- Stands between a grill plate's heater and the plastic housing, to stop direct radiation.
- Datum: centre of the heater loop (x forward, y sideways); heights from the plate's back.
- Heater: 6.6 mm tube at about 290 °C, loop 120 mm in x by 180 mm in y, top at height 7.6.
- Supports at height 10: M3 screw posts at (0, ±58) and 3 mm rests at (±38, ±66).
- Keep open: heater terminals round (−50, ±11), with their wires going rearward; a thermostat at (39, 0), about 31 mm long in both x and y and 14 high; a thermal fuse at (48, −30), 32 mm long in y.
- Insulators 10 mm across stand at (52, ±112).
- 600,000 a year.

This piece only blocks radiation and carries nothing, so thin flat sheet is enough: 0.4 mm galvanised steel, whose bright zinc reflects heat. With no bends, a compound die makes outline and holes in one stroke.

The outline is 140 × 202 mm, so it overhangs the tube's centreline by 10 mm in front and 11 mm at the sides. Corners of 30 mm radius follow the loop and keep clear of the insulators.

A bay opens from the rear edge, 60 mm wide there and 112 mm wide at x 56. It frees the terminals, wires, thermostat and fuse, and leaves a 14 mm strip over the heater's front run. The tube's rear ends beside the terminals stay uncovered; that is the price of wiring room.

Two 3.4 mm holes take the screws. The four rests keep the thin sheet from bending toward the tube.

The model, in CadQuery:

```python
"""Heat shield."""

import cadquery as cq

M3_HOLE = 3.4
HEATER_X = 130
SHIELD_T = 0.4
SHIELD_L = 140
SHIELD_W = 202
BAY_W = (60, 112)
BAY_X = 186
SHIELD_SCREWS = [(HEATER_X, y) for y in (-58, 58)]


def make_heat_shield():
    """Covers the heater, and leaves a bay for the terminals.

    The heater loop's centre is at x = HEATER_X, not at the origin;
    z = 0 is the face that lies on the supports, at height 10.
    """
    x0 = HEATER_X - SHIELD_L / 2
    bay = (
        cq.Workplane("XY")
        .polyline([
            (x0, -BAY_W[0] / 2),
            (BAY_X, -BAY_W[1] / 2),
            (BAY_X, BAY_W[1] / 2),
            (x0, BAY_W[0] / 2),
        ])
        .close()
        .extrude(SHIELD_T)
    )
    bay_corners = cq.selectors.BoxSelector(
        (x0 - 1, -BAY_W[1] / 2 - 1, 0), (BAY_X + 1, BAY_W[1] / 2 + 1, SHIELD_T)
    )
    return (
        cq.Workplane("XY")
        .center(HEATER_X, 0)
        .rect(SHIELD_L, SHIELD_W)
        .extrude(SHIELD_T)
        .edges("|Z")
        .fillet(30)
        .cut(bay)
        .edges("|Z")
        .edges(bay_corners)
        .fillet(6)
        .faces(">Z")
        .workplane(origin=(0, 0, SHIELD_T))
        .pushPoints(SHIELD_SCREWS)
        .hole(M3_HOLE)
    )


result = make_heat_shield()
```
